Inner half of a toy robot's left arm, which carries the arm on the body. Distances run inward from the arm's seam plane, heights from the shoulder's axis; mm.

- Body: an 18.1 bore with bearings at 10.8–12.8 and 20.7–22.5, and between them a track at 16.5 for a greased 14 × 2.5 O-ring, which must hold the pose.
- Flange: keyed and screwed on from inside the body; its sleeve, 14.1 bore, covers 18 to 22.8. Its one 2.6 screw passes through this half on the axis, into the shoulder cover's boss, which starts at the seam.
- Outer half closes at the seam, on two 2.6 screws put in through this half: at −22, and at −62, 1 behind the axis. A shoulder cover closes on this half at 10.1.
- Fingers, in the outer half: pin 14.7 outward at −96. A spring, 4.5 across, pushes their lever outward 6.5 above the pin, 14.3 outward of the seam; its length there should be 13. Opening must stop at 30°.
- Load: 69 N outward at −96.
- 100,000 a year.

The pull makes 69 × 96 = 6.6 N m at the shoulder, and this decides the piece. Stub, face plate and arm are one ABS moulding, so no joint lies between this half of the hand and the stub.

The stub is a tube, 14 mm outside and about 10.2 inside. With the bearings 9.8 mm apart, 4.5 N m remains at its step, or about 23 MPa; ABS yields near 40. But the step's inside corner can't be sharp. A mould would leave a radius of about 0.15 mm there, which multiplies the stress by about 2.7, to some 60 MPa, and ABS cracks from such a notch. So this corner has a 1 mm radius, which the O-ring's round section clears. It multiplies the stress by about 1.75, and the peak is about 40 MPa: just at yield, but in the skin only. Two ribs, 17 mm deep, run from the stub down the arm. Alone they would reach about 38 MPa just below the shoulder; the 2 mm face plate behind them takes off about a third.

A 17.8 mm journal runs in the outer bearing. The O-ring sits on the stub between the journal's step and the flange's sleeve, so its groove is no undercut in the mould. It is squeezed to 2.05 mm, or 18%. A flat in the stub's bore keys the flange.

The spring stands on a seat 1.3 mm past the seam. The peg inside it is just long enough to meet the lever at 30°.

CAD program (CadQuery, mm):

```python
"""Left arm inner. X runs outward from the seam plane, Y to the back and Z up from the shoulder's axis.
SIDE_X, RING_X and SHOULDER_RIBS count from the robot's middle, which lies ARM_X inward of the seam."""

import math
import cadquery as cq

WALL, THIN = 2.0, 1.6  # shells; ribs and small pieces
DRAFT, RIB_DRAFT, LEAN = 1.0, 0.6, 1.5  # degrees: faces, ribs and posts, shells at their parting
SHUT_OFF = 3  # degrees: the edges of windows and notches, where a mould's halves close on each other
ROOT_R = 0.5
GATE_SINK = 0.4  # a relief that keeps a gate's scar off the next piece
CLEAR_D = 2.9
POST_D = 8.4
WELL_D = 5.6
SIDE_X = 48.7
JOURNAL_D = 17.8
SHOULDER_PLAY = 0.3
STUB_D = 14
STEP_R = 1.0  # inside corner of the stub's step, where a pull on the hand would crack a sharp one; the O-ring clears it
RING_X = 43
RING_GROOVE = 3
SHOULDER_RIBS = ((37, 38.8), (RING_X - 1.1, RING_X + 1.1))
ARM_X, ARM_FACE = 59.5, -10.1
GLOVE = [(-101, 13, -5.5, 0, 19.8, 4, 1, 3), (-97.5, 13.5, -5.5, 0, 21.7, 4, 2.2, 3), (-92.5, 13.6, -5.3, 0, 20.6, 3.8, 6, 2.8), (-87, 13.7, -4.9, 0, 18.7, 3.5, 10.8, 2.6),
         (-82.5, 13.8, -4.4, 0, 17.3, 3.2, 12.2, 2.6), (-75, 14, -3.4, 0.03, 16, 2.9, 10.3, 2.7), (-62, 15.7, -1.5, 0.11, 16.2, 2.9, 11.2, 2.9), (-50.5, 17, 0, 0.16, 16.8, 2.9, 12.6, 3)]
UPPER_ARM = [(-58, 14.4, -0.3, 0, 14.6, 2.6, 10.3, 2.9), (-37, 16.2, 0, 0, 16.4, 2.6, 11.1, 3), (-22, 16.4, 0, 0, 15.8, 2.7, 10.3, 3.6), (-8, 16.6, 0, 0, 16, 2.7, 9.6, 4.5)]
THUMB = [(-106.4, 1.4, -22.3, 0, 1.5, 2.2, 1.5, 2.2), (-105, 2.8, -22.2, 0, 3, 2.3, 3, 2.3), (-100, 3.4, -21.6, 0, 4.2, 2.4, 4.2, 2.4), (-93, 4.6, -19.8, 0, 5.3, 2.4, 5.4, 2.3),
         (-86, 6.2, -16.8, 0, 5.8, 2.4, 7.6, 2), (-79, 6.2, -13.6, 0, 4.4, 2, 7.4, 1.9), (-71, 4, -12.4, 0, 1.8, 2, 3, 1.9)]
PALM_Z = -96
COVER_EDGE = [(-14, -10.8), (11.6, -14.2), (10.4, -62)]
ARM_PLATE_R = 15.2
ARM_SCREWS = [(0, -22), (1, -62)]
ARM_GATE_Z = -30  # on the outer half's seam face, at the back
ARM_RIB_Y, ARM_RIB = (3.5, 5.3), [(-14, 4.5), (0, 4), (8, -7), (8, -28), (-6, -57), (-14, -58)]  # two deep ribs from the shoulder down the arm
STUB_BORE = 10.4
THRUST_RING_D = 21
HAND_Y = -5.5
KNUCKLE = (14.7, -96)
GRIP_RANGE = 30
GRIP_ARM, GRIP_SEAT, GRIP_PEG_D = 6.5, (1.3, 14.3), 3.1  # the spring's lever, its two seats and its guide
GRIP_SPRING = dict(wire=0.45, outer=4.5, active_coils=10, free_length=18.5, fitted_length=round(GRIP_SEAT[1] - GRIP_SEAT[0], 1))
FAR = 70  # further than any wall lies from its parting


def slope(degrees):
    return math.tan(math.radians(degrees))


# A row, or level, is (z, w, d, n, mid, skew, tilt)
def row_at(rows, z):
    """The level at height z, on curves that pass through the rows and never overshoot them."""
    rates = [[(v - u) / (b[0] - a[0]) for u, v in zip(a, b)] for a, b in zip(rows, rows[1:])]
    slopes = [rates[0], *([2 * p * q / (p + q) if p * q > 0 else 0 for p, q in zip(a, b)] for a, b in zip(rates, rates[1:])), rates[-1]]
    k = min(max(sum(row[0] <= z for row in rows) - 1, 0), len(rows) - 2)
    h = rows[k + 1][0] - rows[k][0]
    t = min(max((z - rows[k][0]) / h, 0), 1)
    sizes = [(1 + 2 * t) * (1 - t) ** 2 * a + t * (1 - t) ** 2 * h * p + t * t * (3 - 2 * t) * b + t * t * (t - 1) * h * q
             for a, b, p, q in zip(rows[k], rows[k + 1], slopes[k], slopes[k + 1])]
    return (z, *sizes[1:])


def grown(rows, z, grow):
    """That level, moved out by grow square to the surface."""
    row, a, b = [row_at(rows, z + step) for step in (0, -1, 1)]
    w, d = [row[i] + grow * min(math.hypot(1, (b[i] - a[i]) / 2), 1.3) for i in (1, 2)]
    return (z, w, d, *row[3:])


def levels(rows, grow=0.0, low=None, high=None, count=12):
    """Levels at even steps along the outline: a loft through uneven ones bulges."""
    low, high = rows[0][0] if low is None else low, rows[-1][0] if high is None else high
    fine = [row_at(rows, low + (high - low) * k / 200) for k in range(201)]
    run = [0]
    for a, b in zip(fine, fine[1:]):
        run.append(run[-1] + math.hypot(b[0] - a[0], max(abs(b[1] - a[1]), abs(b[2] - a[2]))))
    heights = [low]
    for k in range(1, count - 1):
        s = run[-1] * k / (count - 1)
        i = sum(length <= s for length in run) - 1
        heights.append(fine[i][0] + (high - low) / 200 * (s - run[i]) / (run[i + 1] - run[i]))
    heights.append(high)
    return [grown(rows, z, grow) for z in heights]


def outline(row, steps=18):
    """A level's outline, from parting to parting; it leans in from there by the draft."""
    z, w, d, n, mid, skew, tilt = row

    def point(t):
        r = (abs(math.cos(t)) ** n + abs(math.sin(t)) ** n) ** (-1 / n)
        depth = d * r * abs(math.sin(t))
        y = mid + (w - slope(LEAN) * depth) * r * math.cos(t)
        return cq.Vector(-depth, y, z + tilt * depth + skew * y)

    step = math.pi / steps
    ways = [(point(step / 100) - point(0)) * 100, (point(math.pi) - point(math.pi - step / 100)) * 100]
    return cq.Edge.makeSpline([point(step * k) for k in range(steps + 1)], tangents=ways, parameters=list(range(steps + 1)), scale=False)


def skin(band):
    """The solid half body inward of the YZ plane, with one smooth surface through a band of levels."""
    edges = [outline(row) for row in band]
    loft = cq.Solid.makeLoft([cq.Wire.assembleEdges([edge]) for edge in edges])
    faces = [face for face in loft.Faces() if face.geomType() == "BSPLINE"]
    ends = [edges[0], edges[-1]]
    chords = [cq.Edge.makeLine(end.startPoint(), end.endPoint()) for end in ends]
    rim = [edge for face in faces for edge in face.Edges() if all(abs(edge.positionAt(t).x) < 1e-5 for t in (0, 0.5, 1))]
    loops = [*([end, chord] for end, chord in zip(ends, chords)), rim + chords]
    caps = [cq.Face.makeFromWires(cq.Wire.assembleEdges(loop)) for loop in loops]
    return cq.Workplane(obj=cq.Solid.makeSolid(cq.Shell.makeShell([*faces, *caps])))


def turned(points, at=(0, 0, 0), way=1):
    """A polygon of radii and heights, revolved; its heights run along +X (1) or -X (-1)."""
    return cq.Workplane("XY", origin=at).polyline([(way * h, r) for r, h in points]).close().revolve(360, (0, 0, 0), (1, 0, 0))


def peg(at, d, length, draft):
    """A round peg towards -X, d across at its start, that widens by the draft."""
    return turned([(0, 0), (d / 2, 0), (d / 2 + length * slope(draft), length), (0, length)], at, -1)


def arm_rows(table):
    """The levels of an arm's inner half; the table holds the outer half's sizes first."""
    return [(z, w, *sizes[2:], mid, skew, 0) for z, w, mid, skew, *sizes in table]


def under_cover():
    """What the shoulder cover leaves bare."""
    return cq.Workplane("XZ").polyline([*COVER_EDGE, (COVER_EDGE[2][0], -120), (COVER_EDGE[0][0], -120)]).close().extrude(FAR / 2, both=True)


def glove_form(grow=0.0):
    rows = arm_rows(GLOVE)
    band = levels(rows, grow, PALM_Z - grow, rows[-1][0] + grow, 16)
    band[0], band[-1] = (*band[0][:-1], 0.03), (*band[-1][:-1], -0.02)
    return skin(band)


def upper_arm_form(grow=0.0):
    return skin(levels(arm_rows(UPPER_ARM), grow, count=7))


def thumb():
    """Half of the thumb, and the slot that cores it out."""
    # The arm's seam runs straight through the thumb, not round it
    corners = [(-22.8, -101.5), (-20.8, -101.5), (-18.6, -91), (-14, -91), (-14, -84), (-20.6, -84)]
    section = cq.Sketch().polygon([*corners, corners[0]]).vertices().fillet(0.8)
    slot = cq.Workplane("YZ", origin=(1, 0, 0)).placeSketch(section).extrude(-3.2, taper=DRAFT)
    band = levels(arm_rows(THUMB), count=14)
    band[0] = (*band[0][:-1], 0.05)
    return skin(band), slot


def arm_ribs():
    """They carry a sideways pull on the hand up to the shoulder's stub, and reach across the seam into the outer half."""
    y0, y1 = ARM_RIB_Y
    a, b = [slope(RIB_DRAFT) * (x - ARM_FACE - WALL) for x in (-FAR / 2, FAR / 2)]
    blade = (
        cq.Workplane("XY")
        .polyline([(-FAR / 2, y0 + a), (FAR / 2, y0 + b), (FAR / 2, y1 - b), (-FAR / 2, y1 - a)])
        .close()
        .extrude(FAR, both=True)
    )
    rib = blade.intersect(cq.Workplane("XZ").polyline(ARM_RIB).close().extrude(FAR, both=True))
    return rib.union(rib.mirror("XZ"))


STUB_END = SHOULDER_RIBS[0][0] - SHOULDER_PLAY - ARM_X
GROOVE = (RING_X - RING_GROOVE / 2 - ARM_X, RING_X + RING_GROOVE / 2 - ARM_X)  # for the ring: from the flange's sleeve to the stub's step


def stub_bore():
    """The hollow of the shoulder's stub, with the flat that keys the flange."""
    flat = STUB_BORE / 2 - 0.7
    half = math.sqrt((STUB_BORE / 2) ** 2 - flat ** 2)
    return (
        cq.Workplane("YZ", origin=(STUB_END, 0, 0))
        .moveTo(-half, flat)
        .threePointArc((0, -STUB_BORE / 2), (half, flat))
        .close()
        .extrude(-THIN - STUB_END, taper=RIB_DRAFT)
    )


def arm_well(y, z):
    way = [(0, -0.1), (CLEAR_D / 2, -0.1), (CLEAR_D / 2, THIN), (WELL_D / 2, THIN), (WELL_D / 2 + 0.2, 18), (0, 18)]
    return turned(way, (0, y, z), -1)


def gate_relief():
    """In the inner half's seam face, clear of the outer half's gate."""
    back = UPPER_ARM[2][1]
    return cq.Workplane("YZ", origin=(0, back - WALL + 0.5, ARM_GATE_Z)).rect(2 * WALL + 1, 4).extrude(-GATE_SINK, taper=SHUT_OFF)


def grip_stop_x():
    """Where the tip of the spring's guide meets the lever of the open fingers."""
    angle = math.radians(GRIP_RANGE)
    return KNUCKLE[0] - (KNUCKLE[0] - GRIP_SEAT[1]) / math.cos(angle) - (GRIP_ARM + GRIP_PEG_D / 2) * math.tan(angle)


half_thumb, slot = thumb()
ribs = arm_ribs()
spring = (0, HAND_Y, KNUCKLE[1] + GRIP_ARM)

room = upper_arm_form(-WALL).cut(ribs)
room = (
    room.edges()
    .filter(lambda e: UPPER_ARM[0][0] + 3 < e.Center().z < UPPER_ARM[-1][0] - 1
            and any(abs(e.positionAt(t).x) > 1e-3 for t in (0, 0.5, 1)))
    .fillet(ROOT_R)
)
room = room.union(glove_form(-WALL).cut(ribs))
room = room.cut(peg(spring, GRIP_SPRING["outer"], 20, DRAFT))
for y, z in ARM_SCREWS:
    room = room.cut(peg((0, y, z), POST_D, 20, RIB_DRAFT))

# the plate that closes the shoulder cover
plate = (
    cq.Workplane("YZ", origin=(ARM_FACE, 0, -5.4))
    .rect(2 * ARM_PLATE_R - 0.4, 11.4)
    .extrude(WALL)
    .edges("|X")
    .fillet(1)
    .union(cq.Workplane("YZ", origin=(ARM_FACE, 0, 0)).circle(ARM_PLATE_R).extrude(WALL))
)

arm = glove_form().union(upper_arm_form().intersect(under_cover())).union(half_thumb)
arm = arm.cut(room).cut(slot).cut(gate_relief()).union(plate)

# stub, thrust ring and the tube that carries the cover's boss
r, side, ring = STUB_D / 2, SIDE_X - ARM_X, THRUST_RING_D / 2
stub = [(0, STUB_END + 0.1), (r - 0.5, STUB_END + 0.1), (r - 0.07, STUB_END + 0.6), (r + 0.01, GROOVE[1]), (JOURNAL_D / 2, GROOVE[1]), (JOURNAL_D / 2 + 0.05, side),
        (ring - 0.4, side), (ring, side + 0.4), (ring, ARM_FACE + 1), (r, ARM_FACE + 1), (r - 0.15, 0), (0, 0)]
arm = arm.union(turned(stub).edges("%CIRCLE").filter(lambda e: abs(e.radius() - r - 0.01) < 1e-3).fillet(STEP_R))
arm = arm.union(ribs.cut(cq.Workplane("YZ", origin=(ARM_FACE + 1, 0, 0)).rect(2 * FAR, 2 * FAR).extrude(-FAR)))

# seat and guide of the grip spring
guide = [(0, 0), (GRIP_SPRING["outer"] / 2, 0), (GRIP_SPRING["outer"] / 2 - 0.05, GRIP_SEAT[0]), (GRIP_PEG_D / 2 + 0.1, GRIP_SEAT[0]), (GRIP_PEG_D / 2, grip_stop_x()), (0, grip_stop_x())]
arm = arm.union(turned(guide, spring))

arm = arm.cut(stub_bore()).cut(cq.Workplane("YZ", origin=(1, 0, 0)).circle(CLEAR_D / 2).extrude(-4))
for y, z in ARM_SCREWS:
    arm = arm.cut(arm_well(y, z))

result = arm
```
